- Fills the space between the upper end of a 550 V winding and the bobbin flange, and holds the end turns in place.
- Datum: coil axis; front is -y.
- Height available: 6 mm. An earthed core leg stands beside the coil at x = ±56 mm. Creepage needed: 8.2 mm.
- Inner face: x = ±38, y = -53 and +54.6 mm. The winding's outside: x = ±53.1, y = -82.6 and +73.1 mm.
- Eleven leads, up to 2.8 mm across, leave the winding's end face.
- Six go straight up at (-24.5, -74.5), (-26.5, -70.5), (-20, -73.5), (-16, -75.5), (-12.5, -73) and (-0.5, -75.5).
- Five start at (-5, -66), (4, -66), (8, -65.5), (13, -64.5) and (17, -63.5). They must pass in front of the flange's edge at y = -67.
- 130 °C, varnished; 2,000 a year.

The margin is polyester fleece tape, built up beside each layer of wire as the coil is wound. It always matches the height of the layer beside it, and the fleece takes up varnish.

It uses the full 6 mm. With the 2.9 mm from the winding's side to the core leg, the path to the core is 8.9 mm, over the 8.2 mm required.

The tape is laid round the leads, which leaves eleven passages of 2.8 mm. Six are vertical. The other five start behind the flange's edge, so they lean forward 3 mm for every 4 mm of rise. Over 6 mm of height that moves each one 4.5 mm. The middle of the rearmost goes from y = -63.5 to -68, only 1 mm in front of the edge at -67, so a full 2.8 mm lead still touches that edge and has to bend round it.

The model, in CadQuery:

```python
"""Upper margin. The primary's margin tape, laid round the leads."""

import cadquery as cq

CORE_W = 168
STACK = 72
TONGUE = CORE_W / 3
TUBE_WALL = 2.3
TUBE_R = 3
TUBE_X, TUBE_Y = TONGUE / 2 + TUBE_WALL, STACK / 2 + TUBE_WALL
MARGIN = 6
BARRIER_T = 0.5
SCREEN_T = 0.2
SECONDARY = (6.5, 4, 8)  # four layers, both joints behind
SCREENED = (SECONDARY[0] + 2 * BARRIER_T + SCREEN_T, 7, 8.6)  # the screen's joint in front, its lap behind
HEAVY = (SCREENED[0] + 8.5, 13.5, 10)  # five layers, leads under the first and over the last
FINE = (HEAVY[0] + 6.6, 21.5, 12)  # five layers, leads over the last three
LEAD_HOLE = 2.8
HEAVY_VOLTS = 240
TAPS = [
    (550, (-24.5, -74.5), [(-30, -75, 124), (-43, -68, 137)], 56),
    (480, (-26.5, -70.5), [(-31, -69, 124), (-38, -63, 134)], 43),
    (460, (-20, -73.5), [(-23, -73, 123), (-30, -66, 132)], 43),
    (440, (-16, -75.5), [(-18, -77, 124), (-22, -69, 134)], 45),
    (415, (-12.5, -73), [(-12, -76, 124), (-11, -69, 134)], 44),
    (380, (-0.5, -75.5), [(-5, -78, 124), (-5, -70, 134)], 47),
    (240, (-5, -66), [(-5, -71, 112.5), (-1, -73, 122), (8, -66, 133)], 46),
    (230, (4, -66), [(4, -71, 112.5), (4, -76, 122), (13, -69, 133)], 51),
    (220, (8, -65.5), [(8, -70.5, 112.5), (12, -73, 121), (27, -66, 132)], 51),
    (200, (13, -64.5), [(13, -69.5, 112.5), (18, -76, 121), (37, -69, 132)], 59),
    (0, (17, -63.5), [(17, -68.5, 112.5), (25, -73, 119), (45, -66, 131)], 60),
]
LEAN = (0, -0.6, 0.8)  # the heavy section's leads slant out from under the flange


def oval(outline):
    """A turn lies tight on the corners and through the windows, and bows out at both ends."""
    build, front, rear = outline
    x, y = TUBE_X - TUBE_R, TUBE_Y - TUBE_R
    return (
        cq.Workplane("XY")
        .moveTo(-x, -y)
        .threePointArc((0, -y - front), (x, -y))
        .lineTo(x, y)
        .threePointArc((0, y + rear), (-x, y))
        .close()
        .offset2D(TUBE_R + build)
    )


def layer(inside, outside, height):
    return outside.extrude(height / 2, both=True).cut(inside.extrude(height / 2, both=True))


def lead_way(volts):
    return LEAN if volts <= HEAVY_VOLTS else (0, 0, 1)


margin = layer(oval(SCREENED), oval(FINE), MARGIN)
for volts, root, *_ in TAPS:
    lead = cq.Plane(origin=(*root, -MARGIN / 2), normal=lead_way(volts))
    margin = margin.cut(cq.Workplane(lead).circle(LEAD_HOLE / 2).extrude(2 * MARGIN, both=True))

result = margin
```
